- One of two parallel plates that form a robot's thigh; this one holds the lift servo and the knee servo.
- Datum: lift axis, with the knee axis at x = 72 mm.
- Servos: case 40 x 20 mm, shaft 10 mm from one end. Each flange has a 1.6 mm rib, 5 mm long. Four M4 screws on 48 x 10 mm. From its shaft, the lift servo's case points to 32°, the knee servo's to 154°.
- Five spacer rods with 3 mm ends and 4.5 mm shoulders, at (-4.5, -19.3), (51.3, -6.0), (64.0, 20.0), (78.2, -19.2) and (90.9, 6.9) mm.
- A wall stands 23 mm behind the lift axis while the thigh turns from -47° to +73°. At the knee, a moving rod passes at 34 mm radius.
- Each servo can stall at 2.4 N m.
- Left and right legs, 12 plates a year.

At stall a servo pushes its two flanges sideways, in opposite directions, with 2.4 N m / 48 mm = 50 N at each end, 25 N a screw, in the plane of the plate. A flat 2 mm sheet of 5052-H32 carries that easily. Laser cutting makes all the openings in one setting, so both servos are located to each other without a jig.

Each cut-out is 40.3 x 20.3 mm, 0.15 mm clear all round, with notches for the flange ribs so that the flanges seat flat. The screw holes are 4.5 mm. Between the two servos' nearest screw holes 4 mm of sheet remains.

The rod holes are 3.2 mm, close on the 3 mm ends, since the rods line this plate up with its partner. The outline follows servos and rods with rounded corners, and at the knee end reaches only about 25 mm past the knee axis, clear of the moving rod.

Every cut goes straight through, so the plate works either way up, for left and right legs.

CAD program (CadQuery, mm):

```python
"""Thigh servo plate."""

import cadquery as cq

PLATE_T = 2
M4_CLEAR = 4.5
SERVO_L = 40
SERVO_W = 20
SERVO_SHAFT = 10
SERVO_MID = SERVO_L / 2 - SERVO_SHAFT
FLANGE_HOLES = (48, 10)
RIB_L = 5
RIB_W = 1.6
RIB_PLAY = 0.4
SERVO_PLAY = 0.15
THIGH_ROD_HOLE = 3.2
THIGH = 72
LIFT_SERVO = cq.Location((0, 0, 0), (0, 0, 1), 32)
KNEE_SERVO = cq.Location((THIGH, 0, 0), (0, 0, 1), 154)
THIGH_CORNERS = [(LIFT_SERVO, -19, -20, 5), (LIFT_SERVO, 8, -14, 30), (KNEE_SERVO, 40, 19.5, 16), (KNEE_SERVO, -19, 19.5, 5),
                 (KNEE_SERVO, -19, -19.5, 5), (KNEE_SERVO, 25, -19.5, 15), (LIFT_SERVO, 40, 14, 25), (LIFT_SERVO, -19, 14, 12)]
THIGH_RODS = [(LIFT_SERVO, -14, -14), *[(KNEE_SERVO, x, y) for x in (-14, 16) for y in (-14.5, 14.5)]]


def xy(servo, x, y):
    return (servo * cq.Location((x, y, 0))).toTuple()[0][:2]


def servo_seat():
    """Cut-out that locates a standard servo, with a notch for each rib, and its four flange holes, 48 x 10."""
    middle = cq.Workplane("XY", origin=(SERVO_MID, 0, 0))
    body = (
        middle.rect(SERVO_L + 2 * SERVO_PLAY, SERVO_W + 2 * SERVO_PLAY)
        .extrude(PLATE_T)
        .edges("|Z")
        .fillet(1)
    )
    ribs = (
        cq.Workplane("XY", origin=(SERVO_MID, 0, 0))
        .slot2D(SERVO_L + 2 * (RIB_L + RIB_PLAY), RIB_W + 2 * RIB_PLAY)
        .extrude(PLATE_T)
    )
    screws = (
        cq.Workplane("XY", origin=(SERVO_MID, 0, 0))
        .rarray(*FLANGE_HOLES, 2, 2)
        .circle(M4_CLEAR / 2)
        .extrude(PLATE_T)
    )
    return body.union(ribs).union(screws)


def thigh_blank():
    corners = [xy(servo, x, y) for servo, x, y, _ in THIGH_CORNERS]
    blank = cq.Workplane("XY").polyline(corners).close().extrude(PLATE_T)
    for (x, y), (*_, radius) in zip(corners, THIGH_CORNERS):
        corner = cq.selectors.NearestToPointSelector((x, y, PLATE_T / 2))
        blank = blank.edges("|Z").edges(corner).fillet(radius)
    rods = (
        cq.Workplane("XY")
        .pushPoints([xy(*rod) for rod in THIGH_RODS])
        .circle(THIGH_ROD_HOLE / 2)
        .extrude(PLATE_T)
    )
    return blank.cut(rods)


plate = thigh_blank()
seat = servo_seat().val()
for servo in (LIFT_SERVO, KNEE_SERVO):
    plate = plate.cut(cq.Workplane(obj=seat.moved(servo)))

result = plate
```
